Between the two thumb dials of a toy handset lie two small keys for effects, and this is the left one. X runs to the right from the handset's centre line, Y toward the antenna, Z up from the underside of the 1.4 mm panel. Its opening is a six-sided shape 0.3 mm outside the corners (-2.8, -14.2), (-11.8, -9.8), (-16.4, -16.4), (-15.2, -18.6), (-6, -21) and (-2.8, -20). Under it, at (-9.2, -16) and Z -2.6, is the top of a rubber dome with 1 mm of travel and about 1.5 N. Its mirrored neighbour starts 5.6 mm away across the centre line. The handset needs one of these, so 100,000 a year; it must not come out in a child's hands.

The outline is given by the opening, so the choices lie in how the key is kept, how it presses and how it is moulded. It is injection moulded in white ABS like a small cap, with its corners rounded to 0.8 mm.

It stands 1.6 mm above the panel, and 0.6 mm is left when it is pressed, so a finger still feels the edge. The sides lean in by 2 degrees, which frees the key from the mould and from the opening.

A flange 1 mm thick and 0.9 mm wide runs all round below the panel and keeps the key in. The neighbour has the same right to room, and 3.8 mm would still lie between two such flanges.

The underside is hollowed and leaves a 1.6 mm top. A stem 3.2 mm wide stands in the hollow, right over the dome, and ends at Z -2.6, so there is no dead travel before the rubber gives.

CAD program (FreeCAD, mm):

```python
"""Left small key. X and Y are the brief's; Z is 0 at 8.6 mm below the underside of the panel, so the brief's Z -2.6 is 6 here."""

import math
import FreeCAD as App
import Part
from FreeCAD import Vector

WALL = 1.4
DRAFT = 0.8
PLATEAU_TOP = 10
SMALL_KEY = ((2.8, -14.2), (11.8, -9.8), (16.4, -16.4), (15.2, -18.6), (6, -21), (2.8, -20))
DOME_TOP = 6
SMALL_KEY_AT = (9.2, -16)


def tan(degrees):
    return math.tan(math.radians(degrees))


def corners(points, z, grow, r):
    """The outline at height z, grown all round: for each corner the start, middle and end of its rounding."""
    pts = [Vector(x, y, z) for x, y in points]
    if sum(a.cross(b).z for a, b in zip(pts, pts[1:] + pts[:1])) < 0:
        pts.reverse()
    out = []
    for a, p, b in zip(pts[-1:] + pts, pts, pts[1:] + pts[:1]):
        n1, n2 = ((v - u).normalize().cross(Vector(0, 0, 1)) for u, v in ((a, p), (p, b)))
        mitre = (n1 + n2) * (1 / (1 + n1.dot(n2)))
        radius = max(r + grow, 0.25)
        out.append([p + mitre * (grow - radius) + n * radius for n in (n1, (n1 + n2).normalize(), n2)])
    return out


def contour(points, z, grow, r):
    arcs = corners(points, z, grow, r)
    edges = []
    for this, after in zip(arcs, arcs[1:] + arcs[:1]):
        edges.append(Part.Arc(*this).toShape())
        edges.append(Part.LineSegment(this[2], after[0]).toShape())
    return Part.Wire(edges)


def prism(points, z0, z1, grow, r, draft):
    """The outline drawn from z0, where it holds, to z1; it narrows on the way by the draft."""
    levels = ((z0, grow), (z1, grow - abs(z1 - z0) * tan(draft)))
    return Part.makeLoft([contour(points, *level, r) for level in levels], True, True)


def peg(at, d, z0, z1, draft):
    """A round of diameter d at z0, which narrows toward z1 by the draft."""
    height = abs(z1 - z0)
    return Part.makeCone(d / 2, d / 2 - height * tan(draft), height, Vector(*at, z0), Vector(0, 0, z1 - z0))


def make_right_small_key():
    under = PLATEAU_TOP - WALL
    key = prism(SMALL_KEY, under, PLATEAU_TOP + 1.6, 0, 0.8, 2)
    key = key.fuse(prism(SMALL_KEY, under, under - 1, 0.9, 0.8, 2)).removeSplitter()  # flange
    key = key.cut(prism(SMALL_KEY, under - 1.1, PLATEAU_TOP, -1.3, 0.8, 1))
    return key.fuse(peg(SMALL_KEY_AT, 3.2, DOME_TOP, PLATEAU_TOP, -DRAFT)).removeSplitter()


result = make_right_small_key().mirror(Vector(0, 0, 0), Vector(1, 0, 0))
Part.show(result)
```
